If power fails, the carriage of a linear slide can coast into the bearing housing at its motor end. A soft pad has to catch it.
- Energy: 59 kg at 0.5 m/s, or 7.4 J. Metal must not touch, and the force should not pass 5.5 kN. This is rare.
- What strikes: a flat nut flange, 48 diameter over horizontal flats 40 apart. Four M5 screw heads, 8.5 diameter and 5 high, stand out of it on a 38 circle at 45°.
- What it sits on: a flat steel cap of the same outline, with two M3 threads on the horizontal, 37 apart.
- A 16 mm screw turns through the middle.
- Space: 52 wide, 42 high, and 12 along the screw.
- Grease and dry air; 1,200 a year.

The pad has to absorb 7.4 J without breaking, in grease, so it is polyurethane. Injection moulding gives all its holes at once, and one small mould pays at this volume.

It is 10 mm thick, 50 across and 40 over flats. Four 9.4 mm holes let the screw heads in, so the flange lands flat on the pad. The heads are 5 high, which leaves 5 mm of squeeze before they meet the cap. Over 5 mm, 7.4 J is a mean force of 1.5 kN. The peak is higher, since the pad stiffens; that needs a test.

The two M3 button heads sit on a 3 mm web and end more than 5 mm below the front. The middle hole is 20, clear of the turning screw.

The back is cored 6.5 deep, with walls of 2.3 beside the pockets, so no thick lump sinks or cools slowly. The program's 2.2 ribs add nothing to these walls. Walls have 1° of draft toward the parting face at the back.

The model, in OpenSCAD:

```openscad
// Near buffer.

$fn = 180;
eps = 0.01;

CLEAR = 3.4;  // M3 clearance holes
CBORE = 6.2;  // counterbores; the 6.2 takes an M3 button head
FLANGE_FLATS = 40;
FLANGE_PCD = 38;
BUFFER_T = 10;
BUFFER_BORE = 20;
DRAFT = 1;
BUFFER_WEB = 3;
NEAR_BUFFER_D = 50;
HEAD_ROOM = 9.4;  // four holes in it take the heads of the nut's screws
NEAR_BUFFER_PITCH = 37;
CORE_R = 0.6;
CORE_DEEP = 6.5;  // cored from behind
NEAR_CORE_WALL = 2.3;
ARC_STEPS = 24;

function polar(diameter, angles) = [for (a = angles) diameter / 2 * [cos(a), sin(a)]];

DIAGONALS = [45, 135, 225, 315];
NUT_SCREWS = polar(FLANGE_PCD, DIAGONALS);
NEAR_BUFFER_SCREWS = polar(NEAR_BUFFER_PITCH, [0, 180]);

// Where two circles cross, on the left of the line from c1 to c2.
function meet(c1, r1, c2, r2) =
    let (d = norm(c2 - c1), u = (c2 - c1) / d, a = (d * d + r1 * r1 - r2 * r2) / (2 * d))
    c1 + a * u + sqrt(r1 * r1 - a * a) * [-u[1], u[0]];

// An arc about c from p to q, as [point, direction out of the pocket].
function side(c, p, q, facing = 180) =
    let (
        r = norm(p - c),
        a = atan2(p[1] - c[1], p[0] - c[0]),
        b = atan2(q[1] - c[1], q[0] - c[0]),
        sweep = (b - a + 540) % 360 - 180
    )
    [for (i = [0:ARC_STEPS])
        let (t = a + sweep * i / ARC_STEPS)
        [c + r * [cos(t), sin(t)], t + facing]];

// Joins the sides of a pocket, counterclockwise, with an arc at each corner.
function rounded(sides) = [
    for (i = [0:len(sides) - 1])
        let (
            s = sides[i],
            last = s[len(s) - 1],
            next = sides[(i + 1) % len(sides)][0],
            turn = (next[1] - last[1] + 720) % 360
        )
        each concat(s, [for (k = [1:ARC_STEPS - 1]) [last[0], last[1] + turn * k / ARC_STEPS]])
];

// The centres of the corner arcs lie on these lines, CORE_R inside the pocket walls.
inset = NEAR_CORE_WALL + CORE_R;
centre = [0, 0];
rim_r = NEAR_BUFFER_D / 2 - inset;
bore_r = BUFFER_BORE / 2 + inset;
screw_r = CBORE / 2 + inset;
head_r = HEAD_ROOM / 2 + inset;
flat_y = FLANGE_FLATS / 2 - inset;
screw = NEAR_BUFFER_SCREWS[0];
head = NUT_SCREWS[0];
head_2 = NUT_SCREWS[1];

// Between a screw, a head, the bore and the rim
rim_screw = meet(centre, rim_r, screw, screw_r);
rim_head = meet(head, head_r, centre, rim_r);
bore_head = meet(head, head_r, centre, bore_r);
bore_screw = meet(centre, bore_r, screw, screw_r);
SIDE_CORE = rounded([
    side(centre, rim_screw, rim_head, facing = 0),
    side(head, rim_head, bore_head),
    side(centre, bore_head, bore_screw),
    side(screw, bore_screw, rim_screw)
]);

// Between two heads, the bore and a flat
flat_x = head[0] - sqrt(pow(head_r, 2) - pow(flat_y - head[1], 2));
flat_right = [flat_x, flat_y];
flat_left = [-flat_x, flat_y];
bore_right = meet(centre, bore_r, head, head_r);
bore_left = [-bore_right[0], bore_right[1]];
FLAT_CORE = rounded([
    [[flat_right, 90], [flat_left, 90]],
    side(head_2, flat_left, bore_left),
    side(centre, bore_left, bore_right),
    side(head, bore_right, flat_right)
]);

module core(path) {
    n = len(path);
    polyhedron(
        points = [
            for (z = [-eps, CORE_DEEP], p = path)
                let (q = p[0] + (CORE_R - z * tan(DRAFT)) * [cos(p[1]), sin(p[1])])
                [q[0], q[1], z]
        ],
        faces = concat(
            [[for (i = [0:n - 1]) i]],
            [[for (i = [n - 1:-1:0]) n + i]],
            [for (i = [0:n - 1]) let (j = (i + 1) % n) [i, n + i, n + j, j]]
        )
    );
}

// The pockets in a buffer's back, between its holes.
module cores() {
    for (a = [0, 180])
        rotate(a) {
            core(FLAT_CORE);
            core(SIDE_CORE);
            mirror([0, 1, 0]) core(SIDE_CORE);
        }
}

// A disc between flats.
module flatted(diameter, high, thick) {
    draw = thick * tan(DRAFT);
    intersection() {
        cylinder(h = thick, r1 = diameter / 2, r2 = diameter / 2 - draw);
        rotate([90, 0, 90])
            linear_extrude(diameter + 2, center = true)
                polygon([
                    [-high / 2, 0],
                    [high / 2, 0],
                    [high / 2 - draw, thick],
                    [-high / 2 + draw, thick]
                ]);
    }
}

// A hole that opens upward from its diameter at z = 0.
module drafted_hole(diameter, deep, below = eps) {
    translate([0, 0, -below])
        cylinder(
            h = deep + below + eps,
            r1 = diameter / 2 - below * tan(DRAFT),
            r2 = diameter / 2 + (deep + eps) * tan(DRAFT)
        );
}

// A moulded pad on z = 0 with sunk screws, and holes for the heads that come toward it.
module buffer() {
    difference() {
        flatted(NEAR_BUFFER_D, FLANGE_FLATS, BUFFER_T);
        drafted_hole(BUFFER_BORE, BUFFER_T);
        for (spot = NEAR_BUFFER_SCREWS)
            translate(spot) {
                drafted_hole(CLEAR, BUFFER_T);
                translate([0, 0, BUFFER_WEB])
                    drafted_hole(CBORE, BUFFER_T - BUFFER_WEB, below = 0);
            }
        for (spot = NUT_SCREWS)
            translate(spot) drafted_hole(HEAD_ROOM, BUFFER_T);
        cores();
    }
}

buffer();
```
